- Lies across each end of a sheet metal folder's stand and keeps the machine from tipping. Datum: the floor below the bend line, y to the rear.
- It rests on two pads, 5 mm thick and 40 mm long along the foot, centred at y −288 and +288. Each pad takes two M8 floor anchors with 16 mm washers, 100 mm apart across the foot.
- A leg stands on it at y 76, covering 58 mm across the foot and 50 mm along it. A small brace lands in front of the leg, centred at y −39.
- Free-standing work, up to a full length of 0.7 mm sheet folded to 150°, tips the machine backward over the rear pads' outer edges with 590 N m, sheet included. It weighs 310 kg, acting less than 100 mm behind the bend line with the leaf raised.
- With thicker sheet, anchored, the rear pad pushes up with about 1.8 kN.
- The machine must pass lengthwise through an 800 mm doorway.
- 600 a year. Floors may be damp.

How far the foot reaches decides whether the machine stands. With the rear pads at y 288, it would tip over their outer edges at y 308. The weight holds it down with at least 3,040 N × 208 mm = 630 N m, against 590 N m needed. The foot is 610 mm long, which backs the pads almost to their outer edges and passes the 800 mm doorway.

It is a piece of 80 × 40 × 3 mm tube in S235, sawn square and laid flat. The width follows from its neighbours. The leg covers 58 mm and needs a flat seat, and the tube has 70 mm between its corners. The anchors' washers leave 84 mm between them, so 80 mm still passes.

The worst bending is under the leg, from the rear pad: 1.8 kN × 212 mm = 380 N m. On a section modulus of 8,900 mm³ that is 43 MPa.

The foot has no holes. The anchors go through the pads beside it, where they can be reached with a spanner.

The model, in CadQuery:

```python
"""Foot. x runs to the rear from its front end, which lies at the brief's y -305; z = 0 is its mid-height, 25 mm above the floor."""

import cadquery as cq

FOOT_TUBE = (80, 40, 3, 5)
FOOT_LENGTH = 610


def box_section(width, height, wall, radius):
    outer = cq.Sketch().rect(width, height).vertices().fillet(radius)
    inner = cq.Sketch().rect(width - 2 * wall, height - 2 * wall).vertices().fillet(radius - wall)
    return outer.reset() - inner.reset()


section = box_section(*FOOT_TUBE)

result = cq.Workplane("YZ").placeSketch(section).extrude(FOOT_LENGTH)
```
